This removable skin panel covers the right rear belly of a small helicopter; with x aft of the mast, y right of centre and z above the floor, its outside meets its neighbours at keel (86, 0, 124), (303, 0, 147), (445, 0, 224) and about 3 mm below the chine (86, 213, 252), (178, 203, 273), (274, 140, 316), (376, 38, 276), (376, 0, 276), with inner corners (299, 54, 153), (238, 129, 213) and (445, 15, 224). The skin above reaches a lip 7 mm behind the upper edge and offers a 10 × 3 mm magnet behind (140, 190, 244); the next panel forward offers one behind (66, 176, 200). A frame bar offers an M3 thread from below at (170, 18, 156), a 40 mm tube leaves along y = 0, z = 254, three thin leads run out under it through a 7 mm way at z = 230.5, warm air leaves through a mesh of about 121 × 14.5 mm in the upper rear facet, framed by a rim of about 124 × 18 mm with corners rounded by 4 mm, and two 14 mm landing-gear bosses cross the lower facet at (196, 116, 182) and (276, 71, 163), swinging 13° about the cross axis x = 283, z = 183. It sees showers and no landing load, and 60 are needed a year.

A faceted panel with bosses and lips inside, sixty times a year, suits powder printing: PA12 needs no mould and comes out with boss, lip and magnet pockets in place. The wall is 1.6 mm, since the panel carries only itself.

It must come off for service, so one M3 screw holds it to the frame bar. The screw sits in an 11 mm boss that stands against the bar, with its head recessed from below. Magnets in 10 mm pockets hold the long upper edge and the next panel forward. A lip reaches 7 mm under that front panel to shed rain, and a low flange stiffens the edge on the centre plane. At y = 0 that edge would touch that of the mirrored panel on the left, and two printed and painted edges would meet with no gap. So edge, flange and lip all start at y = 0.3 mm, as at the other seams, which leaves 0.6 mm between the two panels.

The bosses of the landing gear move, so round holes won't do. Each gets a slot 18 mm wide, drawn between the two points where the boss's axis crosses the facet at the ends of the swing. The tube has 2.5 mm of air all round. The vent opening is 0.2 mm larger all round than the mesh that lies in it, and leaves 1.5 mm of skin under the rim's sides. At its two sharp corners the rim is rounded by 4 mm, and an unrounded opening would show 1.4 mm past it. So the opening's corners are rounded by 2 mm, as the mesh's are, which leaves 0.9 mm of skin under the rim there.

CAD program (build123d, mm):

```python
"""Belly rear right."""

import functools
import math
from build123d import *

TAIL_Z = 254
WALL, SEAM, LIP, BOND = 1.6, 0.3, 7, 0.15  # wall, half a seam's gap, reach of a lap, gap over its lip
CORNERS = dict(  # corners of the right half; the left is its mirror
    N0=(-463, 0, 258), N1=(-461, 38, 248), N2=(-456, 62, 225), N3=(-451, 68, 200), N4=(-445, 56, 170), N5=(-441, 30, 151), N6=(-440, 0, 146), NC=(-451, 0, 200),  # nose ring
    T1=(-403, 0, 298), TD=(-394, 0, 293), T2=(-280, 0, 355), T3=(-160, 0, 409), T4=(-60, 0, 408), T5=(58, 0, 405), T6=(144, 0, 396), T7=(335, 0, 365), T8=(376, 0, 358),  # spine
    A1=(-401, 28, 292), AD=(-392, 28, 287), A2=(-280, 48, 347), A3=(-163, 55, 403), R1=(-70, 52, 398), R2=(58, 24, 402), R3=(144, 11, 395), R4=(335, 14, 364),  # roof edge
    B1=(-394, 55, 271), B2=(-226, 68, 298), B3=(-26, 73, 338), D=(115, 71, 371),  # foot of the cockpit
    V0=(-432, 76, 208), V1=(-430, 70, 163), C1=(-346, 82, 241), C2=(-110, 138, 283), C3=(41, 126, 324), C4=(124, 122, 349),  # valley
    S0=(-446, 95, 195), S1=(-411, 111, 214), S2=(-290, 173, 235), S3=(-115, 153, 272), S4=(53, 154, 318), S5=(135, 153, 346), S6=(232, 92, 358), S7=(376, 13, 357),  # shoulder
    K0=(-448, 98, 166), GB=(-261, 200, 167), G=(-228, 213, 194), K1=(-84, 223, 214), K2=(18, 221, 237), K3=(178, 203, 273), K4=(274, 140, 316), K5=(376, 38, 276), K6=(445, 15, 224), X0=(376, 0, 276),  # chine
    LO=(-160, 214, 166), L0=(-390, 58, 143), L1=(-145, 95, 131), L2=(36, 118, 119), L3=(299, 54, 153), M=(238, 129, 213),  # bilge
    W0=(-393, 0, 128), W1=(-145, 0, 126), W2=(36, 0, 119), W3=(303, 0, 147), W4=(445, 0, 224))  # keel
FACETS = [names.split() for names in (
    "N0 N1 N2 NC", "NC N2 N3 N4", "NC N4 N5 N6", "N0 T1 A1 N1", "N1 A1 B1 N2", "N2 B1 C1 V0", "N2 V0 N3", "N3 V0 V1 N4", "N4 V1 L0 N5", "N5 L0 W0 N6",  # nose
    "V0 C1 S2 S1", "V0 S1 S0", "V0 S0 K0 V1", "S0 S1 GB K0", "S1 S2 G GB", "C1 C2 S3 S2", "S2 S3 K1 G", "G K1 LO GB", "GB LO L1 L0", "K0 GB L0 V1",  # cheek
    "B1 C2 C1", "B1 B2 C2", "B2 B3 C3 C2", "B3 D C4 C3", "C2 C3 S4 S3", "C3 C4 S5 S4",  # shelf
    "A1 AD B1", "AD A2 B2 B1", "A2 A3 B2", "A3 R1 B3 B2", "R1 D B3", "T1 TD AD A1", "TD T2 A2 AD", "T2 T3 A3 A2", "T3 T4 R1 A3", "T4 T5 R2 R1", "T5 T6 R3 R2", "R1 R2 D", "R2 R3 D",  # cockpit
    "T6 T7 R4 R3", "R3 R4 D", "D R4 S6", "D S6 C4", "C4 S6 S5", "S6 R4 S7", "T7 T8 S7 R4",  # deck
    "S3 S4 K2 K1", "S4 S5 K2", "S5 K3 K2", "S5 S6 K4 K3", "S6 S7 K5 K4", "T8 X0 K5 S7", "X0 W4 K6 K5",  # flank and boom joint
    "K1 K2 L2 LO", "LO L2 L1", "L0 L1 W1 W0", "L1 L2 W2 W1", "L2 L3 W3 W2", "K2 K3 L2", "K3 M L3 L2", "K3 K4 K5 M", "M K5 K6 L3", "L3 K6 W4 W3")]  # belly
CHINE_SEAM = [(-80, 212), (16, 234), (86, 249), (178, 270), (274, 313), (374, 274), (460, 274)]
BELLY_SPLIT = CHINE_SEAM[2][0]  # the belly comes in quarters that fit the printer, all screwed on as hatches
LAY = {  # turns by which the large pieces lie flat in the printer
    "nose": (-43, -26, 70), "door": (26, 65, 18), "rear": (-12, 9, 44), "belly front": (26, -5, 0), "belly rear": (50, -16, 17), "hood": (0, -20, 0), "leg": (18, -28, -8)}
MAGNET_D, MAGNET_H, MAGNET_DEPTH = 10, 3, 5.2  # hatch catches
CATCHES = {  # hatch, what it sits on, the view that places it, its magnet, the root of the lug
    "hood rear": ("hood", "door", "side", (-160, 381), (-146, 346)),
    "door front": ("door", "nose", "side", (-72, 246), (-114, 236)), "door rear": ("door", "rear", "side", (28, 291), (74, 296)),
    "door top": ("door", "rear", "side", (-36, 364), (6, 360)), "deck front": ("deck", "rear", "plan", (146, 54), (112, 54)),
    "deck side": ("deck", "rear", "plan", (192, 76), (198, 106)), "belly front": ("belly", "nose", "side", (-88, 183), (-122, 203)),
    "belly rear": ("belly", "belly rear", "side", (66, 200), (104, 200)), "belly chine": ("belly rear", "rear", "side", (140, 244), (132, 282))}
VENT = [(13, 9), (122, 9), (136, 13), (146, 28), (25, 26)]  # on the belly's rear face
BOOM_FLOOR = 224
BOOM_WAY = BOOM_FLOOR + 6.5
KEEL_Z = 156
BAR, BAR_HOLE = 10, 18
LOW_BAR_Z = KEEL_Z + BAR / 2
TRAY_T, TRAY_Z = 1.5, KEEL_Z + BAR
PACK = (168, 46, 68)
PACK_X = -205
STOP_X, STOP_Z = PACK[0] / 2 + BAR / 2 + 0.5, TRAY_Z + TRAY_T + PACK[2]  # for the battery's two stop bars, which don't touch this panel
LEAD_ROOM = 24.5
PAYLOAD_X = 18
PAYLOAD_SQUARE = 50
BARS = dict(camera=(-404, 219), nose=(-352, LOW_BAR_Z), beam_front=(-246, LOW_BAR_Z), beam_rear=(-178, LOW_BAR_Z), tray=(-112, LOW_BAR_Z),
            belly=(60, LOW_BAR_Z), deck=(170, LOW_BAR_Z), box_front=(140, 279), box_rear=(212, 279),
            payload_front=(PAYLOAD_X - PAYLOAD_SQUARE / 2, LOW_BAR_Z), payload_rear=(PAYLOAD_X + PAYLOAD_SQUARE / 2, LOW_BAR_Z),
            stop_front=(PACK_X - STOP_X, STOP_Z), stop_rear=(PACK_X + STOP_X + LEAD_ROOM, STOP_Z))
TUBE_D = 40
SUPPORT_T, SUPPORT_R, FOOT_X, FOOT_LENGTH, FOOT_HALF, TOE = 3, 9, 403, 59, 37, 7
SUPPORT_KNEE = (-218, -112)
SUPPORT_HEEL = (-56, 121)
SUPPORT_BOLTS = [(16, 63), (94, 10)]
ROCKER_AT, ROCKER_SWING = (283, 183), 13  # the rear support is bolted to a sprung rocker, hinged where the flanges swing away from the belly
SUPPORT_BOSS, SUPPORT_PLAY = (14, 20), 2  # diameter and length; the bosses move in the belly's slots
ROCKER = Pos(ROCKER_AT[0], 0, ROCKER_AT[1]) * Rot(0, ROCKER_SWING, 0)
ON_END = (Align.CENTER, Align.CENTER, Align.MIN)
X, Y, Z = Vector(1, 0, 0), Vector(0, 1, 0), Vector(0, 0, 1)


def spot(frame, *xyz):
    return (frame * Pos(*xyz)).position


def way(frame, *xyz):
    return spot(frame, *xyz) - frame.position


def facing(origin, z_dir, x_dir=None):
    return Location(Plane(origin, x_dir=x_dir, z_dir=z_dir))


def polar(r, degrees):
    return r * math.cos(math.radians(degrees)), r * math.sin(math.radians(degrees))


def post(d, start, end, mode=Mode.ADD):
    """A round bar, or a hole, from one point to another."""
    start, end = Vector(start), Vector(end)
    with Locations(facing(start, end - start)):
        Cylinder(d / 2, (end - start).length, align=ON_END, mode=mode)


def hole(d, start, end):
    post(d, start, end, Mode.SUBTRACT)


def rounded(points, radii):
    """A polygon's face with each corner rounded by its radius."""
    points = [Vector(p) for p in points]
    radii = radii if isinstance(radii, (list, tuple)) else [radii] * len(points)
    corners = []
    for a, b, c, r in zip(points[-1:] + points[:-1], points, points[1:] + points[:1], radii):
        u, v = (a - b).normalized(), (c - b).normalized()
        half = math.radians(u.get_angle(v)) / 2
        corners.append((b + u * (r / math.tan(half)), b + (u + v).normalized() * (r / math.sin(half) - r), b + v * (r / math.tan(half))) if r else (b, None, b))
    edges = []
    for (start, middle, end), following in zip(corners, corners[1:] + corners[:1]):
        edges += ([Edge.make_three_point_arc(start, middle, end)] if middle is not None else []) + [Edge.make_line(end, following[0])]
    return Face(Wire(edges))


def beside(line, distance, closed=False):
    """A line of points moved to its left, with mitred corners."""
    points = [Vector(p) for p in line]
    normals = [Z.cross(b - a).normalized() for a, b in zip(points, points[1:] + points[:1])]
    pairs = zip(normals[-1:] + normals[:-1], normals) if closed else zip(normals[:1] + normals[:-1], normals[:-1] + normals[-2:-1])
    return [tuple(p + (m + n) * (distance / (1 + m.dot(n))))[:2] for p, (m, n) in zip(points, pairs)]


def inset(polygon, distance):
    area = sum(a[0] * b[1] - a[1] * b[0] for a, b in zip(polygon, polygon[1:] + polygon[:1]))
    return beside(polygon, math.copysign(1, area) * distance, closed=True)


def side_prism(polygon, y0=-300, y1=300):
    return Solid.extrude(Face(Wire.make_polygon([(x, y0, z) for x, z in polygon])), (0, y1 - y0, 0))


def face_plane(a, b, c):
    """The plane of three corners: from the first, along the second, the third above."""
    a, b, c = (Vector(CORNERS[k]) for k in (a, b, c))
    return Plane(a, x_dir=b - a, z_dir=(b - a).cross(c - a))


GRILLE_FACE, VENT_FACE, BILGE_FACE, RING_FACE = face_plane("K0", "GB", "S2"), face_plane("K3", "K4", "K5"), face_plane("L2", "L3", "K3"), face_plane("N6", "N0", "N3")
FLAT = {"S0": GRILLE_FACE, "S1": GRILLE_FACE, "G": GRILLE_FACE, "N1": RING_FACE, "N2": RING_FACE, "N4": RING_FACE, "N5": RING_FACE, "NC": RING_FACE}
POINTS = {k: Vector(p) - (FLAT[k].z_dir * (Vector(p) - FLAT[k].origin).dot(FLAT[k].z_dir) if k in FLAT else Vector()) for k, p in CORNERS.items()}
POINTS = {k: Vector(p.X, p.Y * bool(CORNERS[k][1]), p.Z) for k, p in POINTS.items()}
POINTS["M"] = Vector(CORNERS["M"]) - VENT_FACE.z_dir * (Vector(CORNERS["M"]) - VENT_FACE.origin).dot(VENT_FACE.z_dir)


@functools.cache
def mitre(name):
    """The step outward from a corner that moves each of its facets by 1 at least."""
    normals = []
    for facet in (f for f in FACETS if name in f):
        p = [POINTS[k] for k in facet]
        normals.append((p[2] - p[0]).cross(p[-1] - p[1]).normalized())
    step = Vector()
    for _ in range(200):
        worst = min(normals, key=step.dot)
        step += worst * (0.2 * max(1 - step.dot(worst), 0))
        step = Vector(step.X, step.Y * bool(CORNERS[name][1]), step.Z)
    return step


def facets(depth):
    """The right half's faces, so far under the outside, and their edge on the centre plane."""
    points = {k: p - mitre(k) * depth for k, p in POINTS.items()}
    faces = []
    for facet in FACETS:
        p = [points[k] for k in facet]
        flat = len(p) == 3 or abs((p[1] - p[0]).cross(p[2] - p[0]).normalized().dot(p[3] - p[0])) < 1e-7
        faces.append(Face(Wire.make_polygon(p)) if flat else Face.make_bezier_surface([[p[0], p[1]], [p[3], p[2]]]))
    return faces, Wire.make_polygon([points[k] for k in "N0 T1 TD T2 T3 T4 T5 T6 T7 T8 X0 W4 W3 W2 W1 W0 N6 NC".split()])


@functools.cache
def hull(depth):
    faces, rim = facets(depth)
    return Solid(Shell([*faces, Face(rim)]))


@functools.cache
def layer(outer, inner):
    (outside, rim), (inside, inner_rim) = facets(outer), facets(inner)
    return Solid(Shell([*outside, *inside, Face(rim, [inner_rim])]))


def on_skin(view, u, v):
    """The point of the outside and its normal, seen from the right side or from above."""
    ray = Axis((u, 400, v), -Y) if view == "side" else Axis((u, v, 600), -Z)
    return min(hull(0).find_intersection_points(ray), key=lambda hit: (hit[0] - ray.position).length)


def lap(line, side, prism=side_prism, trim=(12, 12)):
    """A lip along a seam, from the panel on that side of it (1 left) under its neighbour."""
    line = [Vector(p) for p in line]
    line[0] += (line[1] - line[0]).normalized() * trim[0]
    line[-1] += (line[-2] - line[-1]).normalized() * trim[1]
    line = [tuple(p)[:2] for p in line]
    add(layer(WALL + BOND, 2 * WALL) & prism(beside(line, side * 5) + beside(line, -side * LIP)[::-1]))
    add(layer(WALL / 2, 1.6 * WALL) & prism(beside(line, side * 5.5) + beside(line, side * 0.8)[::-1]))


def keel(region):
    """A low flange that stiffens the edge on the centre plane."""
    add(layer(WALL / 2, 5) & side_prism(inset(region, LIP + 3), SEAM, SEAM + WALL))


def pillar(d, start, end):
    """A boss that grows from the inside of the skin."""
    add(Solid.make_cylinder(d / 2, (Vector(end) - Vector(start)).length, Plane(start, z_dir=Vector(end) - Vector(start))) & hull(WALL / 2))


@functools.cache
def catch(name):
    """Where two magnets meet, z outward and x to the lug's root, and how far off that root lies."""
    _, _, view, magnet, root = CATCHES[name]
    point, normal = on_skin(view, *magnet)
    run = on_skin(view, *root)[0] - point
    run -= normal * run.dot(normal)
    return facing(point - normal * MAGNET_DEPTH, normal, run), run.length


def catches(panel):
    for name, (hatch, seat, *_) in CATCHES.items():
        place, reach = catch(name) if panel in (hatch, seat) else (None, 0)
        if panel == hatch:
            pillar(MAGNET_D + 3, spot(place, 0, 0, 0), spot(place, 0, 0, 12))
            hole(MAGNET_D + 0.1, spot(place, 0, 0, -1), spot(place, 0, 0, MAGNET_H))
        if panel == seat:
            add(place * Solid.extrude(rounded([(-7, -7, -5), (reach + 7, -7, -5), (reach + 7, 7, -5), (-7, 7, -5)], 6), (0, 0, 5)) & hull(WALL / 2))
            if hull(0).is_inside(spot(place, reach, 0, -5)):  # at the chine the lug runs straight into the skin
                pillar(10, spot(place, reach, 0, -2), spot(place, reach, 0, 16))
            hole(MAGNET_D + 0.1, spot(place, 0, 0, -MAGNET_H), spot(place, 0, 0, 1))


def belly_boss(bar):
    x = BARS[bar][0]
    pillar(11, (x, BAR_HOLE, KEEL_Z), (x, BAR_HOLE, 110))
    hole(3.4, (x, BAR_HOLE, KEEL_Z + 1), (x, BAR_HOLE, 110))
    hole(6.6, (x, BAR_HOLE, KEEL_Z - 3), (x, BAR_HOLE, 110))


def window(plane, polygon, radius):
    add(Solid.extrude(plane.offset(-4) * rounded(polygon, radius), plane.z_dir * 8), mode=Mode.SUBTRACT)


def lying(panel, side=1):
    """Turns a panel from the way it lies in the printer to its place."""
    a, b, c = LAY[panel]
    return Rot(side * a, b, side * c)


def laid(shape, panel):
    with BuildPart() as piece:
        add(lying(panel).inverse() * shape)
    return piece.part


BELLY_REAR = [(BELLY_SPLIT, 100), *CHINE_SEAM[2:], (460, 100)]


@functools.cache
def make_belly_rear_right():
    """A hatch over tail servo, boom clamps and rocker; it comes off after the rear support and the panel ahead.

    It is drawn on the brief's axes, and the finished solid is then turned to the way it lies in the printer.
    """
    with BuildPart() as shell:
        add(layer(0, WALL) & side_prism(inset(BELLY_REAR, SEAM), SEAM))  # edge, flange and lip keep clear of the left panel's
        keel(BELLY_REAR)
        lap([(BELLY_SPLIT, 100), CHINE_SEAM[2]], -1, lambda outline: side_prism(outline, SEAM), (0, 16))
        catches("belly rear")
        belly_boss("deck")
        window(VENT_FACE, inset(VENT, 2), 2)  # rounded, to stay under the rim's round corners
        hole(TUBE_D + 5, (360, 0, TAIL_Z), (460, 0, TAIL_Z))
        hole(7, (400, 0, BOOM_WAY), (460, 0, BOOM_WAY))
        for place in support_bolts():
            swung = ROCKER * Rot(0, -ROCKER_SWING, 0) * ROCKER.inverse() * place
            start, end = (Vector(Axis(boss).intersect(BILGE_FACE)) for boss in (place, swung))
            with BuildSketch(Plane((start + end) / 2, x_dir=end - start, z_dir=BILGE_FACE.z_dir)):  # the way of the rocker's boss, behind the support's flange
                SlotCenterToCenter((end - start).length, SUPPORT_BOSS[0] + 2 * SUPPORT_PLAY)
            extrude(amount=2 * WALL, both=True, mode=Mode.SUBTRACT)
    return laid(shell.part, "belly rear")


def bent(frame, length, angle):
    """The bend of the rear support along a frame's x axis, and the frame of the flange beyond it."""
    axis = Axis((0, 0, SUPPORT_T + SUPPORT_R if angle > 0 else -SUPPORT_R), X * math.copysign(1, angle))
    section = Face(Wire.make_polygon([(0, 0, 0), (length, 0, 0), (length, 0, SUPPORT_T), (0, 0, SUPPORT_T)]))
    return frame * Solid.revolve(section, abs(angle), axis), frame * Pos(axis.position) * Rot(angle, 0, 0) * Pos(-axis.position)


@functools.cache
def support_layout():
    """The right half of the rear support: each flat's outline, with the frame, length and angle of the bend before it."""
    foot = facing((FOOT_X, FOOT_HALF, 0), Z, (*polar(1, -TOE), 0))
    blade = bent(foot, FOOT_LENGTH, 90)[1]
    outward, inward = -BILGE_FACE.z_dir, way(blade, 0, 0, 1)
    angle = -inward.get_angle(-outward)
    setback = (SUPPORT_R + SUPPORT_T) * math.tan(math.radians(-angle / 2))
    rise = way(blade, 0, 1, 0).dot(outward)
    knee = [Vector(u, (BILGE_FACE.origin - spot(blade, u, 0, SUPPORT_T)).dot(outward) / rise) for u in SUPPORT_KNEE]
    along = (knee[1] - knee[0]).normalized()
    knee = [p - Z.cross(along) * setback for p in knee]
    hinge, length = facing(knee[0], Z, along), (knee[1] - knee[0]).length
    heel = (SUPPORT_HEEL[0], SUPPORT_HEEL[1] - SUPPORT_T - SUPPORT_R)
    return [(foot, FOOT_LENGTH, 90, [(0, 0), (FOOT_LENGTH, 0), heel, tuple(knee[1])[:2], tuple(knee[0])[:2]]),
            (blade * hinge, length, angle, [(0, 0), (length, 0), (length, 10), (14, 77), (0, 77)])]


def support_bolts():
    hinge, length, angle, _ = support_layout()[1]
    return [bent(hinge, length, angle)[1] * facing((u, v, 0), -Z) for u, v in SUPPORT_BOLTS]


result = make_belly_rear_right()
```
